Two rods carry the sprung rear bumper and let it give 40 mm before it stops hard. All distances run inward from the back of the bumper's steel sheet, where the rod begins.

A box beam of the chassis lies from 75 to 115 mm. Each rod passes through both its walls in a slot 17 mm wide and 13 mm high. The bumper must slide in that slot and swing 3° on an off-centre hit. Against the beam's far side lies a 3 mm cross bar with a 10.5 mm hole; it has to be clamped to the rod and keeps the bumper from coming out. A coil spring, 19.6 mm inside, sits round the rod between bumper and beam.

The drive can push with 1.2 kN, possibly all on one rod. The place is wet and dirty. Yearly need: 200.

The rod has to guide, stop and clamp, and three diameters on one turned bar do all of it. S355 welds well to the bumper's sheet.

The first 35 mm are 16 mm thick. That leaves exactly 40 mm to the beam, fits inside the spring, and can't enter a slot 13 mm high, so its shoulder is the hard stop. At least 19 mm² of it bears on the wall: 1200 / 19 = 63 MPa.

A 12 mm shank follows, up to 115 mm. It has 1 mm of play in height and 5 mm sideways, more than the 2 mm that a 3° swing takes across the 40 mm beam. Its end is the shoulder for the cross bar.

The last 18 mm are M10, for the bar and a nut. A relief groove, 7.8 mm across and 3 mm wide, lies within the bar's thickness, so the nut finds full thread as it clamps.

CAD program (CadQuery, mm):

```python
"""Rear stay."""

import cadquery as cq

T = 3
REAR_BUMPER = 1158
BUMPER_TRAVEL = 40
BEAM_Y = 1060
BEAM_W = 40
STAY_END = 18
RELIEF = (7.8, 3)
BEAM_OUT = BEAM_Y + BEAM_W / 2

shoulder = REAR_BUMPER - T - BEAM_OUT - BUMPER_TRAVEL
shank = BEAM_W + BUMPER_TRAVEL

rod = (
    cq.Workplane("XY")
    .circle(8)
    .extrude(shoulder)
    .faces(">Z")
    .workplane()
    .circle(6)
    .extrude(shank)
    .faces(">Z")
    .workplane()
    .circle(RELIEF[0] / 2)
    .extrude(RELIEF[1])
    .faces(">Z")
    .workplane()
    .circle(5)
    .extrude(STAY_END - RELIEF[1])
    .faces(">Z")
    .edges()
    .chamfer(1)
)

result = rod
```
